- Closes the filler of a 30 L chemical tank on a spraying drone. It is opened and shut at every refill by one gloved hand.
- Datum: the sealing seat on top of the tank's neck, a flat ring from 128 to 130.4 mm diameter.
- Neck thread: external, 136 mm with 3 mm pitch, from 5 to 18 mm below the seat. Between seat and thread the neck is at most 132 mm across.
- Seal: a flat silicone ring, 135.5 outside, 120 inside and 3 thick, pressed to 2.6. It must stay in the cap when the cap is off.
- A breather with an M16 × 1.5 stem goes in the middle, held by a nut from inside.
- The liquid sloshes against the cap in flight and must not leak.
- Pesticides, fertiliser, sun, 0 to 40 °C.
- 1,000 a year.

PP resists farm chemicals and moulds cheaply into a thin hollow shape, so the cap is an injection moulding. Plain PP turns brittle in the sun, so it must be a black grade with UV stabiliser. An internal thread would need an unscrewing core. At 1,000 a year I leave that out of the tool and cut the thread on the lathe, together with the groove for the seal.

The groove is 136 mm across and 3 mm deep. Below it a lip of 132.8 mm remains, smaller than the seal, so the ring snaps in and stays. When the seal is pressed to 2.6 mm, the threads overlap by 11.4 mm, nearly four turns.

For the glove, the skirt is twelve-sided with rounded corners, about 157 mm across and 23 mm high. The thread sits on its own inner ring, separate from the skirt. Both walls stay thin that way, and the thread stays round where a solid rim would sink and warp.

The top is 3 mm thick, with a 16.4 mm hole for the breather.

The part in CadQuery (millimetres):

```python
"""Tank cap. Zero is the face that presses the seal, whose rim lies in a groove behind the thread."""

import cadquery as cq

RING_D = 136
CAP_BORE = 132.8
CAP_RUNOUT = 6
CAP_D = 156
CAP_H = 23
CAP_WALL = 3
CAP_RIBS = 12
SEAL_T = 3
PANEL_HOLE = 16.4

corner_r = CAP_D / 2 + 1
inside = 1 - CAP_WALL / (CAP_D / 2)
outer = cq.Sketch().regularPolygon(corner_r, CAP_RIBS).vertices().fillet(14)
inner = cq.Sketch().regularPolygon(corner_r * inside, CAP_RIBS).vertices().fillet(14 - CAP_WALL)

cap = (
    cq.Workplane("XY", origin=(0, 0, CAP_WALL - CAP_H))
    .placeSketch(outer)
    .extrude(CAP_H, taper=2)
    .faces(">Z")
    .edges()
    .fillet(2.5)
)
cavity = (
    cq.Workplane("XY", origin=(0, 0, CAP_WALL - CAP_H))
    .placeSketch(inner)
    .extrude(CAP_H - CAP_WALL, taper=2)
)
ring = (
    cq.Workplane("XZ")
    .polyline(
        [
            (CAP_BORE / 2 - 0.1, 1),
            (RING_D / 2 + 2.1, 1),
            (RING_D / 2 + 1.9, 4 - CAP_H),
            (CAP_BORE / 2 + 0.09, 4 - CAP_H),
        ]
    )
    .close()
    .revolve(360, (0, 0, 0), (0, 1, 0))
)
panel_hole = cq.Workplane("XY").circle(PANEL_HOLE / 2).extrude(CAP_WALL)
runout = cq.Workplane("XY", origin=(0, 0, -CAP_RUNOUT)).circle(RING_D / 2).extrude(-CAP_H)
seal_groove = cq.Workplane("XY").circle(RING_D / 2).extrude(-SEAL_T)

result = cap.cut(cavity).union(ring).cut(panel_hole).cut(runout).cut(seal_groove)
```
